Lifting chains hang a carriage through a short forked link, which must swing at both ends. This part is the hinge at either end.

- The fork is 35 mm over its outer faces, with a 21.5 mm gap and 16 mm bores. A 20 mm plate with a 16.5 mm eye stands in the gap.
- Chain pull up to 5.8 kN, steady, with a few degrees of slow swing. If one of the two chains breaks, leverage raises the pull on the link to 16 kN.
- At one end the fork works midway between two walls 50 mm apart, and everything must fit between them.
- It must not work loose, yet come out with hand tools when a chain is changed.
- 120 a year, in a dusty welding shop.

The bores fix the diameter at 16 mm. The broken chain is the worst case: in double shear 16 kN gives 40 MPa. Bending from the middle of each fork arm to the middle of the plate's nearer half gives 8 kN x 9 mm = 72 N m, or 180 MPa. That leaves mild steel little margin, so I choose 42CrMo4.

Room decides how it is held. A bolt with a nut and washer would not fit in 50 mm around a 35 mm fork. I turn a head 4 mm thick and 22 in diameter at one end. At the other end is a groove, 12 mm in diameter, for a 1.3 mm snap-on clip, with 3.5 mm of pin beyond it. That makes 44.6 mm in all.

Between the walls the head has only 3.5 mm to move, so that pin can't be drawn where it stands. To change a chain, the pin at the link's other end is drawn, which is clear of the walls. The one between them comes out only after its plate and the link have been lifted out together.

The groove leaves 0.7 mm of play over the fork, so a link at the upper end of its tolerance still takes the clip. The shank is 0.05 mm under size.

The model, in build123d:

```python
"""Link pin."""

from build123d import *

running = 0.05
pin_d = 16
link_size = 35


def outline(corners, plane=Plane.XY):
    """A polygon; a third number at a corner chamfers it."""
    points = []
    for before, corner, after in zip([corners[-1], *corners], corners, [*corners[1:], corners[0]]):
        here = Vector(corner[:2])
        points += [here + (Vector(p[:2]) - here).normalized() * corner[2] for p in (before, after)] if len(corner) > 2 else [here]
    with BuildSketch(plane) as sketch:
        Polygon(*points, align=None)
    return sketch.sketch


def half_section(corners):
    """Corners (radius, z) of a turned piece."""
    return outline(corners, Plane.XZ)


E_CLIP = (12, 23, 1.3)  # DIN 6799: groove, outside, thickness
clip_play = 0.7
groove_play = 0.1
diameter = pin_d
grip = link_size
washer = 0

r, seat, (groove, _, thick) = (diameter - running) / 2, (pin_d - running) / 2, E_CLIP
start = grip + washer + clip_play
end, step = start + thick + groove_play, [(r, grip - clip_play, 0.5), (seat, grip - clip_play)] if washer else []
with BuildPart() as pin:
    revolve(half_section([(0, -4), (r + 3, -4, 1), (r + 3, 0), (r, 0), *step, (seat, start), (groove / 2, start), (groove / 2, end), (seat, end), (seat, end + 3.5, 1), (0, end + 3.5)]), Axis.Z)

result = pin.part
```
